One shaft takes the torque out of a gearbox and shares it between two roller gears. It reverses often. Positions run along its axis from the gears' inner faces.

- Gears: module 5, 30 teeth, 20°, profile shift −0.5, from 0 to 27 mm. Both centres are 105 mm away.
- Bearing: 45 × 85 × 28 mm, from 32.5 to 60.5. It must be held on the shaft both ways.
- Gearbox output: hollow, from 90.5 to 131.5, with an involute spline of module 1.25, 34 teeth, 25°, bore 40 mm. Its tooth spaces are 1.847 mm wide on the 42.5 mm pitch circle, and 45 mm across their floors.
- The shaft goes in from the gearbox side, through a 76 mm hole.
- A fixed cap closes the space at −1.5.
- Speed reduction to the gears: 2.5:1.
- Torque: 545 N m lasting, 1,090 N m for seconds. Greased.
- 40 a year.

A 2.5:1 step from 30 teeth asks for 12. So few would be undercut, so the profile is shifted by +0.5, which balances the gears' −0.5 and keeps the 105 mm centres. The tips are topped to 74 mm. That leaves them a land, and they pass the 76 mm hole. The teeth are 29 mm wide and overlap the gears at both ends.

A separate pinion would need a key or spline inside a small root circle, so teeth and shaft are one piece. A 52 mm collar and a circlip groove hold the bearing on a ground 45 mm seat.

The tail carries 35 mm of spline with 0.08 mm of flank play. Before it, a 38.8 mm neck lets the hob run out. This is the thinnest section: 16 × 1,090 N m / (π × 38.8³) = 95 MPa in shear. That sum leaves out the notches: a sharp inner corner would more than double the stress, and hardening and a reversing torque can start cracks there. So the neck has a 2 mm radius at both ends, which holds the rise to about 1.5 times, or 143 MPa. The hob cuts on through the one at the spline, so the gearbox's teeth pass it. The bearing seat has a radius of 0.8 mm at the collar, which clears the bearing's own corner.

The circlip groove stays square, to hold its ring. At 42.5 mm the peak torque gives 72 MPa, and about 2.5 times that, 181 MPa, in the groove's corners. The core yields in shear at about 250 MPa. Against cracks, it bears about 200 MPa of reversing shear for long, and the lasting torque gives half the peak's stress, 90 MPa.

16MnCr5 is turned, hobbed and case-hardened, for hard flanks on a tough core.

CAD program (CadQuery, mm):

```python
"""Pinion. z = 0 is its toothed end, at -0.5 in the brief. Sizes ending in _X are the brief's positions plus 513.5."""

import math
import cadquery as cq

LEAD = 0.8  # lead-in chamfer of bores and shaft ends
MODULE = 5
PINION_TEETH = 12
BACKLASH = 0.2
HOB_TIP = 1
PINION_SHIFT = 0.5
PINION_TIP_D = MODULE * (PINION_TEETH + 2 + 2 * PINION_SHIFT) - 1  # topped, for a land of 2
PINION_BEARING = (45, 85, 28)
BEARING_X = 546
BEARING_TIGHT = 0.02
PINION_X, PINION_W, ABUTMENT_D, JOURNAL_END_X, PINION_END_X = 513, 29, 52, 580, 642
PINION_CLIP_X, PINION_GROOVE_D = BEARING_X + PINION_BEARING[2], 42.5  # DIN 471 on a 45 shaft
SPLINE_MODULE, SPLINE_TEETH, SPLINE_ANGLE, SPLINE_SHIFT, FLANK_PLAY = 1.25, 34, 25, -0.1, 0.08  # involute, centred on its flanks
SPLINE_TIP_D = 44.6
SPLINE_FLOOR_D = 45
SPLINE_L = 35
NECK_D = 38.8
NECK_BLEND, SEAT_BLEND = 2, 0.8  # radii at the neck's ends, and at the collar, where the bearing's own corner clears it
SPLINE_ROOT_D = SPLINE_MODULE * (SPLINE_TEETH + 2 * SPLINE_SHIFT - 2.5)
SPLINE_GAP = SPLINE_MODULE * (math.pi / 2 + 2 * SPLINE_SHIFT * math.tan(math.radians(SPLINE_ANGLE)))
CLIP_GROOVE_W = 1.85


def level(z):
    return cq.Workplane("XY", origin=(0, 0, z))


def rims(part, *spots):
    """The round edges about z at these (diameter, height)."""
    return part.edges("%CIRCLE").filter(
        lambda e: any(abs(2 * e.radius() - d) < 1e-3 and (e.Center() - cq.Vector(0, 0, z)).Length < 1e-3 for d, z in spots))


def involute(angle):
    return math.tan(angle) - angle


def toothed(teeth, flank, z=0):
    """A ring of teeth, the first on x, from a flank's points as radius and angle from the tooth's middle."""
    (root_r, root), (tip_r, tip), step = flank[0], flank[-1], 2 * math.pi / teeth

    def at(r, a):
        return (r * math.cos(a), r * math.sin(a))

    outline = level(z).moveTo(*at(root_r, -root))
    for middle in (k * step for k in range(teeth)):
        outline = (
            outline
            .spline([at(r, middle - a) for r, a in flank[1:]], includeCurrent=True)
            .threePointArc(at(tip_r, middle), at(tip_r, middle + tip))
            .spline([at(r, middle + a) for r, a in flank[-2::-1]], includeCurrent=True)
            .threePointArc(at(root_r, middle + step / 2), at(root_r, middle + step - root))
        )
    return outline.close()


def gear_outline(teeth, tip_d, shift):
    """Involute teeth of 20 degrees, with the root fillets that the hob leaves."""
    pitch_r, pressure, step = MODULE * teeth / 2, math.radians(20), 2 * math.pi / teeth
    base_r, tip_r, thick = pitch_r * math.cos(pressure), tip_d / 2, MODULE * (math.pi / 2 + 2 * shift * math.tan(pressure)) - BACKLASH
    depth = (1.25 - shift) * MODULE - HOB_TIP
    land = (math.pi * MODULE - thick) / 2 - depth * math.tan(pressure) - HOB_TIP / math.cos(pressure)
    flank = []
    for a in map(math.radians, (0, 20, 35, 48, 58, 65, 70)):
        roll = depth * math.tan(a)
        x, y = pitch_r - depth - HOB_TIP * math.cos(a), roll + HOB_TIP * math.sin(a)
        flank.append((math.hypot(x, y), step / 2 - math.atan2(y, x) + (roll - land) / pitch_r))
    for r in (base_r + (tip_r - base_r) * k / 6 for k in range(1, 7)):
        flank.append((r, thick / (2 * pitch_r) + involute(pressure) - involute(math.acos(base_r / r))))
    return toothed(teeth, flank)


def spline_flank(root_d, tip_d, thick):
    pitch_d, pressure = SPLINE_MODULE * SPLINE_TEETH, math.radians(SPLINE_ANGLE)
    sizes = (root_d + (tip_d - root_d) * k / 3 for k in range(4))
    return [(d / 2, thick / pitch_d + involute(pressure) - involute(math.acos(pitch_d * math.cos(pressure) / d))) for d in sizes]


PINION_STEPS = [(d, x - PINION_X) for d, x in (
    (ABUTMENT_D, BEARING_X), (PINION_BEARING[0] + BEARING_TIGHT, JOURNAL_END_X), (NECK_D, PINION_END_X - SPLINE_L), (SPLINE_TIP_D, PINION_END_X))]

starts, length = [PINION_W] + [end for _, end in PINION_STEPS], PINION_END_X - PINION_X
corners = [(0, PINION_W), *(corner for (d, end), start in zip(PINION_STEPS, starts) for corner in ((d / 2, start), (d / 2, end))), (0, length)]
shaft = cq.Workplane("XZ").polyline(corners).close().revolve(360, (0, 0, 0), (0, 1, 0))
shaft = rims(shaft, (NECK_D, JOURNAL_END_X - PINION_X), (NECK_D, length - SPLINE_L)).fillet(NECK_BLEND)
shaft = rims(shaft, (PINION_BEARING[0] + BEARING_TIGHT, BEARING_X - PINION_X)).fillet(SEAT_BLEND)
shaft = rims(shaft, (SPLINE_TIP_D, length)).chamfer(LEAD)

clip_groove = level(PINION_CLIP_X - PINION_X).circle(ABUTMENT_D / 2).circle(PINION_GROOVE_D / 2).extrude(CLIP_GROOVE_W)

gaps_z, gaps_l = length - SPLINE_L - NECK_BLEND, SPLINE_L + NECK_BLEND  # on through the neck's radius
spline_teeth = toothed(SPLINE_TEETH, spline_flank(SPLINE_ROOT_D, SPLINE_FLOOR_D + 0.2, SPLINE_GAP - FLANK_PLAY), gaps_z).extrude(gaps_l)
gaps = level(gaps_z).circle(SPLINE_FLOOR_D / 2).extrude(gaps_l).cut(spline_teeth)

result = (
    gear_outline(PINION_TEETH, PINION_TIP_D, PINION_SHIFT)
    .extrude(PINION_W)
    .union(shaft)
    .cut(clip_groove)
    .cut(gaps)
)
```
